Job: guide the chromed rod of an electric cylinder where it leaves the front head. The rod is 55.95 mm in diameter and slides at up to 67 mm/s over 150 mm, without turning. The customer's machine guides the load, so the bush only carries the moving parts' own weight, about 5.5 kg when the cylinder lies flat.

The head offers a plain 64 mm bore, 30 mm deep, against a ledge. A 5 mm grease way opens into the middle of that bore at one point; where the bush's own features end up after fitting isn't controlled. Grease must still reach the rod all round. A wiper outside keeps most of the dust out. 300 a year.

The load is tiny: 54 N on 56 x 30 mm is 0.03 MPa. What matters is a close running fit and grease that gets there. Phosphor bronze, turned from tube, runs well on chrome and forgives a missed greasing.

The outside is 64.08 mm, a press fit in the 64 mm bore. Pressing closes the inside, so it is turned to 56.06 mm and ends near 56, with about 0.05 mm of play on the rod.

A groove 4 mm wide and 0.8 deep runs round the outside at mid-length, so the grease way always meets it, whichever way the bush is turned. Two 3 mm holes lead to an equal groove inside, which spreads the grease round the rod. Between the grooves 2.4 mm of wall remains.

The bush fills the full 30 mm of the seat, and both ends are chamfered.

CAD program (build123d, mm):

```python
"""Rod bush. Grease runs round the outer groove, and through two holes into the inner one."""

from build123d import *

LEAD_IN = 0.5
PRESS = 0.08
BUSH_D = 64
BUSH_L = 30
BUSH_GROOVE_W = 4
BUSH_GROOVE = 0.8
ROD_D = 56
BUSH_BORE = ROD_D + 0.75 * PRESS  # the bush closes in to the rod's size as it is pressed home
GREASE_D = 3
UP = (Align.CENTER, Align.CENTER, Align.MIN)
CUT = Mode.SUBTRACT


def facing(angle, r, z, aside=0):
    """A place at radius r that looks outward at that angle, its x axis upright."""
    return Rot(0, 0, angle) * Pos(r, aside, z) * Rot(0, 90, 0)


def make_ring(bore, outside, height, edge=0):
    with BuildPart() as ring:
        Cylinder(outside / 2, height, align=UP)
        Hole(bore / 2)
        if edge:
            chamfer(ring.edges().filter_by(GeomType.CIRCLE), edge)
    return ring.part


outside = BUSH_D + PRESS
with BuildPart() as bush:
    add(make_ring(BUSH_BORE, outside, BUSH_L, LEAD_IN))
    with BuildSketch(Plane.XZ):
        with Locations([(d / 2, BUSH_L / 2) for d in (BUSH_BORE, outside)]):
            Rectangle(2 * BUSH_GROOVE, BUSH_GROOVE_W)
    revolve(axis=Axis.Z, mode=CUT)
    with Locations(facing(90, BUSH_D, BUSH_L / 2)):
        Hole(GREASE_D / 2)

result = bush.part
```
